An M12 clamp bolt at anode voltage passes through a heat sink at cathode voltage, on a 690 V supply with a 3,000 V test, and needs an insulating lining there. The lining stands on a steel plate, runs through 19 mm holes in two sinks, and ends in an 18.5 mm counterbore of a clamp bar, whose floor is 81 mm above the plate. A moulded stem of 15.7 mm hangs down inside it from above, and a soft O-ring, 16 mm outside when free, sits round the bolt at its foot. It must never carry clamp force, and the metal around it reaches about 100 °C. 4,000 a year.

The neighbours leave a ring between 15.7 and 18.5 mm. A tube of 18 mm with a 1 mm wall fits it: 0.15 mm all round the stem, 0.25 mm in the counterbore and 0.5 mm in the sinks' holes.

The length is 79 mm against 81 mm of room. The 2 mm of end play keeps the clamp force off the tube, also when the bar bows, and the top still reaches 8 mm or more into the counterbore.

Flame-retardant polycarbonate keeps its shape at 100 °C. The section is constant, so the part is simply sawn from extruded tube and deburred, with no tool of its own. The 3,000 V test has to confirm the 1 mm wall.

The model, in CadQuery:

```python
"""Sleeve."""

import cadquery as cq

SLEEVE_D = 18
SLEEVE_WALL, SLEEVE_L = 1, 79  # 2 of end play keeps the clamp force off it
outside = SLEEVE_D
bore = SLEEVE_D - 2 * SLEEVE_WALL
height = SLEEVE_L

result = cq.Workplane("XY").circle(outside / 2).circle(bore / 2).extrude(height)
```
